Two lead batteries, 6 kg each, stand end to end in a steel tray and need a soft bed, because the mower that carries them shakes and bumps at up to 3 g. Together they cover 362 × 77 mm. The tray is a channel 354 mm long and 79 mm wide inside, with a 2 mm radius where its floor meets the walls. A clamp over the batteries leaves 4 mm between them and the tray floor. Damp and traces of acid can occur. One bed goes into each machine, 300 a year.

The clamp leaves a fixed 4 mm, so a bed that is 6 mm thick when free is squeezed by a third. It keeps pressing on the batteries when they bounce. Closed-cell foam suits this, as it does not soak up water or acid.

The mat is 352 × 73 mm. Its width stays inside the 75 mm flat between the tray's corner radii, so it does not ride up on them. Its length leaves 1 mm at each end of the tray. The batteries weigh 118 N on 25,700 mm², or 4.6 kPa, and about 14 kPa at 3 g.

One piece under both batteries is easier to place than two. The outline is a plain rectangle with 5 mm corners and no holes, cut from sheet with a steel-rule die, which is cheap enough for 300 a year.

The model, in CadQuery:

```python
"""Battery mat."""

import cadquery as cq

FOAM_T = 6
BATTERY = (181, 77, 167)

result = (
    cq.Workplane("XY")
    .rect(2 * (BATTERY[0] - 5), BATTERY[1] - 4)
    .extrude(FOAM_T)
    .edges("|Z")
    .fillet(5)
)
```
